A carriage on a 300 mm slide must tell two inductive switches where it is. The flag rides on the carriage's side and passes over both.

Datum: the middle between two M5 threads, 14 mm apart along the travel, in the carriage's side face. The carriage stands at its home end.

- Home switch: M12, facing up, 4 mm range. Its centre is 100 mm ahead, 21 mm out from the side face, and its face 23 mm below. It must be on at home.
- Far switch: 30 mm square, facing up, 10 mm range. Its centre is 349 mm ahead, 14 mm out, its face 24.5 mm below. It must switch before the stroke ends.
- The gap to the home switch is set at assembly.
- The side face extends 60 mm either way.
- It moves at 350 mm/s at hand height, in the open.
- 60 needed yearly.

Inductive switches see steel best as a flat plate parallel to their face. I cut a strip from 2 mm 304 sheet by laser and bend out a level tab, 40 mm long and 32 mm wide, that covers both switches' centres.

The tab lies 75 to 115 mm ahead of the screws. It covers the home switch's centre at home, and reaches the far switch's centre after 234 mm, 66 mm before the stroke ends.

Two upright slots, 5.5 mm wide with 10 mm of slide, set the height. With the tab 1.5 mm above the home switch, it runs 3 mm above the far one, well inside both ranges.

The strip's lower edge is cut back 5 mm beside the tab, so that only the tab bends. Its other end runs 58 mm behind the screws, along the carriage's side.

The tab's free corners are rounded to 8 mm, because hands come near them. The strip's upper front corner is rounded to 8 mm too: it runs 55 mm ahead of the carriage's side at 350 mm/s, where a square one could cut a hand.

The part in build123d (millimetres):

```python
"""Switch flag. x is up, y runs back, away from the switches, and z points out from the carriage's side face.

The origin lies in that face, level with the tab's underside: 21.5 below the brief's datum.
"""

from build123d import *

SIDES = (-1, 1)
CLEAR = {3: 3.4, 4: 4.5, 5: 5.5, 6: 6.6, 8: 9, 10: 10.5}
THIN = 2
FLAG_Z, FLAG_H, FLAG_FROM, FLAG_TO, FLAG_TAB_W, FLAG_TAB_L, FLAG_STEP = 1011, 31, -58, 115, 40, 32, 5
FLAG_SCREW_Y, FLAG_SLOT_Z, FLAG_SLIDE, FLAG_CORNER_R = 7, 1029, 10, 8


def angle_section(plane, long, high, t):
    """Sheet with one bend of radius t; the outer corner is the origin."""
    with BuildSketch(plane) as section:
        with Locations((long, high)):
            RectangleRounded(2 * long, 2 * high, 2 * t)
            RectangleRounded(2 * (long - t), 2 * (high - t), t, mode=Mode.SUBTRACT)
        Rectangle(long, high, align=Align.MIN, mode=Mode.INTERSECT)
    return section.sketch


with BuildPart() as flag:
    extrude(angle_section(Plane.XZ.offset(FLAG_TO), FLAG_H, FLAG_TAB_L, THIN), -FLAG_TAB_W)
    fillet(flag.edges().filter_by(Axis.X).group_by(Axis.Z)[-1], FLAG_CORNER_R)
    with Locations((FLAG_STEP, -FLAG_TO)):
        Box(FLAG_H - FLAG_STEP, FLAG_TO - FLAG_FROM, THIN, align=Align.MIN)
    fillet(flag.edges().filter_by(Axis.Z).group_by(Axis.X)[-1].sort_by(Axis.Y)[0], FLAG_CORNER_R)  # the strip's upper front corner
    with BuildSketch():
        with Locations(*[(FLAG_SLOT_Z - FLAG_Z, s * FLAG_SCREW_Y) for s in SIDES]):
            SlotCenterToCenter(FLAG_SLIDE, CLEAR[5])
    extrude(amount=THIN, mode=Mode.SUBTRACT)

result = flag.part
```
